While a toy robot's body is still open at the back, each arm's root must be kept from springing out, because a leaf spring in front pushes its click wheel backwards with up to about 17 N. The wheel is 15 mm across and lies at x −21.5 to −18.5 from the arm's pivot, on the arm's turning axis; the body offers a screw post at x −25.3 on the same axis, its end level with the axis and carrying a 3.75 mm spigot 0.8 mm high, and the root's flange begins at x −17.9. The wheel must still turn freely under the retainer, and 200,000 are needed a year, for left and right arms.

A small bridge does this: a foot on the post, and a saddle that reaches over the wheel. It is symmetrical about the turning axis, so one ABS moulding serves both arms.

The saddle is cut to 15.15 mm across for the 15 mm wheel, which leaves room to turn. It ends at x −18.5, clear of the flange. The top lies 9.4 mm behind the axis, so at least 1.8 mm of plastic remains over the wheel. With 17 N acting 1.7 mm from the foot, bending there is about 7 MPa.

The foot is a 7 mm round boss that stands on the post. A socket in its end fits the spigot and keeps the saddle on the wheel's centre. The screw's head sinks into a well, 2.2 mm above the post. All of it releases in one straight pull.

The model, in build123d:

```python
"""Arm cap. Drawn about the right arm's pivot: x runs outward along the turning axis, and the robot's back lies toward -y."""

import math
from collections import namedtuple
from build123d import *

DRAFT = 1
CORE_DRAFT = 0.7
LEG_PLAY = 0.15
DEEP = 36                                     # past the cap's top, so that the screw's well opens through it
Screw = namedtuple("Screw", "d length head head_height pilot clear well post")
SMALL = Screw(2, 6, 3.8, 1.6, 1.55, 2.3, 4.3, 4.4)
SPIGOT, SEAT = 0.8, 2.2                       # the spigot's height on the post's end; the screw head's seat above that end
JOURNAL = 6.8                                 # the widths of foot and saddle follow from it
DOME = "dome"
CUT = Mode.SUBTRACT
X, Y, Z = Vector(1, 0, 0), Vector(0, 1, 0), Vector(0, 0, 1)


def tan(degrees):
    return math.tan(math.radians(degrees))


def spot(pull, a, b, h):
    return Vector(pull.X * h, a, b) if pull.X else Vector(a, pull.Y * h, b) if pull.Y else Vector(a, b, pull.Z * h)


def lathe(pull, at, profile):
    """A body of revolution from its profile, (radius, h). A third entry ends an arc: a point on it, or DOME for a sphere's cap."""
    point, edges = lambda r, h, *_: spot(pull, at[0] + r, at[1], h), []
    for p, q in zip(profile, profile[1:] + profile[:1]):
        if len(q) == 2:
            edges.append(Edge.make_line(point(*p), point(*q)))
        elif q[2] is DOME:
            pole, rim = sorted((p, q), key=lambda end: end[0])
            edges.append(Edge.make_tangent_arc(point(*pole), spot(pull, 1, 0, 0), point(*rim)))
        else:
            edges.append(Edge.make_three_point_arc(point(*p), point(*q[2]), point(*q)))
    return Solid.revolve(Face(Wire(edges)), 360, Axis(spot(pull, *at, 0), pull))


def peg(pull, at, d, h0, h1, draft=DRAFT, lead=0):
    """A pin or bore, d across at h0, that narrows toward h1 by its draft and ends in a lead-in chamfer."""
    end, way = d / 2 - abs(h1 - h0) * tan(draft), math.copysign(1, h1 - h0)
    tip = [(end, h1 - way * lead), (end - lead, h1)] if lead else [(end, h1)]
    return lathe(pull, at, [(0, h0), (d / 2, h0), *tip, (0, h1)])


def contour(pull, corners, h, inset=0):
    """A closed outline of corners (a, b, radius), set in by inset."""
    points = [Vector(*c[:2]) for c in corners]
    hand = math.copysign(1, sum(p.cross(q).Z for p, q in zip(points, points[1:] + points[:1])))
    place, ends = lambda v: spot(pull, v.X, v.Y, h), []
    for k, corner in enumerate(corners):
        u, v = (points[k] - points[k - 1]).normalized(), (points[(k + 1) % len(points)] - points[k]).normalized()
        tip = points[k] + Z.cross(u + v) * (hand * inset / (1 + u.dot(v)))
        radius = corner[2] if len(corner) > 2 else 0
        radius = radius and max(radius - inset * hand * math.copysign(1, u.cross(v).Z), 0.1)
        half = math.acos(u.dot(v)) / 2
        leg = radius * math.tan(half)
        ends.append((tip - u * leg, tip + (v - u).normalized() * radius * (1 / math.cos(half) - 1), tip + v * leg, radius))
    edges = []
    for (start, middle, end, radius), following in zip(ends, ends[1:] + ends[:1]):
        if radius:
            edges.append(Edge.make_three_point_arc(place(start), place(middle), place(end)))
        if (following[0] - end).length > 1e-6:
            edges.append(Edge.make_line(place(end), place(following[0])))
    return Wire(edges)


def prism(pull, corners, h0, h1, draft=DRAFT, inset=0):
    """A rib, pad or window with that outline at h0, narrowing toward h1 by its draft."""
    return Solid.make_loft([contour(pull, corners, h0, inset), contour(pull, corners, h1, inset + abs(h1 - h0) * tan(draft))], ruled=True)


def well(pull, at, screw, seat=SEAT, centred_by_spigot=True):
    """The screw's well and clearance hole."""
    r, socket, clear = screw.well / 2, screw.pilot / 2 + 1.2, screw.clear / 2
    below = [(socket + 0.05, -1), (socket - 0.05, SPIGOT + 0.05), (clear, SPIGOT + 0.05)] if centred_by_spigot else [(clear, -1)]
    return lathe(pull, at, [(0, -1), *below, (clear, seat), (r, seat), (r + (DEEP - seat) * tan(CORE_DRAFT), DEEP), (0, DEEP)])


def bore(axis, at, d, s0, s1):
    """A cylinder that cuts a round seat, from s0 to s1 along its axis."""
    return Solid.make_cylinder(d / 2, s1 - s0, Plane(Vector(at) + axis * s0, z_dir=axis))


DETENT_R = 7.5
DETENT_X = (-21.6, -18.1)
CAP_SCREW, CAP_TOP = (-25.3, 0), DETENT_R + 1.9  # the cap holds the arm in its seat against the strip until the back is on

half, (x, z) = JOURNAL / 2 + 0.2, CAP_SCREW
with BuildPart() as cap:
    add(prism(-Y, [(x - half, z - half, half), (DETENT_X[1] - 0.4, z - half, 0.5), (DETENT_X[1] - 0.4, z + half, 0.5), (x - half, z + half, half)], CAP_TOP, CAP_TOP - 2.7))
    add(peg(-Y, CAP_SCREW, 2 * half - 0.2, CAP_TOP - 2.7, 0, CORE_DRAFT))
    add(bore(X, (0, 0, 0), 2 * DETENT_R + LEG_PLAY, DETENT_X[0] - 0.1, 0), mode=CUT)
    add(well(-Y, CAP_SCREW, SMALL), mode=CUT)

result = cap.part
```
